A hollow shaft is wanted that carries belt drive down to a strain-wave cam, while a Ø14 quill slides and turns inside it. Heights are from the arm's underside, up positive.

- Upper bearing, 20 × 32 × 7: from 1.5 to 8.5 mm.
- Lower bearing, 20 × 27 × 4: from −18 to −14 mm. A spring pushes it upward with 40 N.
- Pulley: bore 20.03, sits on the upper bearing's inner ring and reaches up to 44 mm. Its M4 set screw is at 39.5 mm.
- Cam: bore 22, from −5 to 1.4 mm with its neck, needs 0.15 mm of radial float.
- Coupling ring under the cam: bore 22, Ø28 outside, underside at −7 mm. Its jaws reach 2.5 mm lower, 23 mm apart, and must be driven.

Cam and ring are slipped on from above. Torque is up to 1 N m, belt pull 70 N, speed 5,100 rpm. Grease at the lower end; 600 a year.

Bearings of 20 mm bore outside and a 14 mm quill inside leave little choice of wall. I bore 15 mm, which keeps the quill 0.5 mm clear, and get 2.5 mm of steel. The belt's 70 N, 13.5 mm above the upper bearing's middle, bend that tube with only 2 MPa.

It is turned from C45 and blackened. Steel gives durable seats and a hard enough place for the set screw. Both bearing seats are Ø20.01 for a light press.

Between them the body is Ø21.7. This gives the cam its 0.15 mm of float and forms a shoulder for each bearing. A collar of Ø28, from −11 to −7 mm, backs the coupling ring, and two milled flats 23 mm apart drive its jaws. Nothing above the collar is larger than the body, so ring and cam slide on from the top.

A flat 0.5 mm deep along the top 8 mm receives the set screw and keeps its burr off the pulley's bore.

The model, in FreeCAD:

```python
"""Roll sleeve. The hollow input shaft round the quill, with a flat for the pulley and two on its collar for the Oldham ring."""

import math
import FreeCAD as App
import Part
from FreeCAD import Vector

LEAD_IN = 0.5
JOURNAL_PRESS = 0.01  # k5; bearing seats are H7
FLAT_DEPTH = 0.5
ROLL_GEAR_D, ROLL_GEAR_SPLINE_H, ROLL_GEAR_H = 80, 6.5, 26.5
ROLL_GEAR_BORE, ROLL_GEAR_OLDHAM_D, ROLL_GEAR_FLATS = 22, 28, 23  # the quill and its sleeve pass through the cam
HUB_FLANGE_T = 4
OLDHAM_T = 2
OLDHAM_FLOAT = 0.15  # each cam centres itself in its mesh; the pilots add up to 0.1 at most
BEARING_6704, BEARING_6804 = (20, 27, 4, 22.4), (20, 32, 7, 23.8)
CHASSIS_SPLINE_SEAT_FLOOR = 1.5
CHASSIS_BEARING_SEAT_MOUTH = CHASSIS_SPLINE_SEAT_FLOOR
PULLEY_Z = 12
SLEEVE_PULLEY_H = 32
HAT_Z = CHASSIS_SPLINE_SEAT_FLOOR - ROLL_GEAR_H
NOSE_BOSS_H = 11
NOSE_BEARING_Z = NOSE_BOSS_H - BEARING_6704[2]
SLEEVE_D, SLEEVE_BORE, SLEEVE_FLAT_L = BEARING_6804[0] + JOURNAL_PRESS, 15, 8
SLEEVE_BODY = ROLL_GEAR_BORE - 2 * OLDHAM_FLOAT
SLEEVE_END, SLEEVE_SHOULDER, SLEEVE_TOP = HAT_Z + NOSE_BEARING_Z, HAT_Z + NOSE_BOSS_H, PULLEY_Z + SLEEVE_PULLEY_H
CAM_Z = CHASSIS_SPLINE_SEAT_FLOOR - ROLL_GEAR_SPLINE_H
SLEEVE_COLLAR_TOP = CAM_Z - OLDHAM_T
SLEEVE_COLLAR_Z = SLEEVE_COLLAR_TOP - HUB_FLANGE_T
SLEEVE_PROFILE = [(SLEEVE_BORE / 2, SLEEVE_TOP, 0.3), (SLEEVE_D / 2, SLEEVE_TOP, LEAD_IN),
                  (SLEEVE_D / 2, CHASSIS_BEARING_SEAT_MOUTH), (SLEEVE_BODY / 2, CHASSIS_BEARING_SEAT_MOUTH),
                  (SLEEVE_BODY / 2, SLEEVE_SHOULDER), (SLEEVE_D / 2, SLEEVE_SHOULDER),
                  (SLEEVE_D / 2, SLEEVE_END, LEAD_IN), (SLEEVE_BORE / 2, SLEEVE_END, 0.3)]
COLLAR_INNER = (SLEEVE_BORE + SLEEVE_BODY) / 4  # the collar's ring starts inside the sleeve's wall
COLLAR_PROFILE = [(COLLAR_INNER, SLEEVE_COLLAR_TOP), (ROLL_GEAR_OLDHAM_D / 2, SLEEVE_COLLAR_TOP, 0.3),
                  (ROLL_GEAR_OLDHAM_D / 2, SLEEVE_COLLAR_Z), (COLLAR_INNER, SLEEVE_COLLAR_Z)]


def chamfered(corners):
    """The points of a closed profile; a third number chamfers that corner."""
    points = []
    for before, corner, after in zip(corners[-1:] + corners[:-1], corners, corners[1:] + corners[:1]):
        if len(corner) == 2:
            points.append(tuple(corner))
            continue
        for other in (before, after):
            share = corner[2] / math.dist(other[:2], corner[:2])
            points.append((corner[0] + (other[0] - corner[0]) * share, corner[1] + (other[1] - corner[1]) * share))
    return points


def profile(corners):
    points = [Vector(r, 0, z) for r, z in chamfered(corners)]
    return Part.Face(Part.makePolygon(points + points[:1]))


def turn(corners):
    """Revolves a profile of (radius, z) about the z axis."""
    return profile(corners).revolve(Vector(0, 0, 0), Vector(0, 0, 1), 360)


def shaft_flat(diameter, start, length):
    return Part.makeBox(2 * FLAT_DEPTH, diameter, length, Vector(diameter / 2 - FLAT_DEPTH, -diameter / 2, start))


sleeve = turn(SLEEVE_PROFILE).cut(shaft_flat(SLEEVE_D, SLEEVE_TOP - SLEEVE_FLAT_L, SLEEVE_FLAT_L))

# The collar's seam is turned to +y, where the flats remove it
collar = turn(COLLAR_PROFILE).rotated(Vector(0, 0, 0), Vector(0, 0, 1), 90)
collar = collar.common(Part.makeBox(ROLL_GEAR_D, ROLL_GEAR_FLATS, 2 * SLEEVE_TOP,
                                    Vector(-ROLL_GEAR_D / 2, -ROLL_GEAR_FLATS / 2, -SLEEVE_TOP)))

result = sleeve.fuse(collar)
Part.show(result)
```
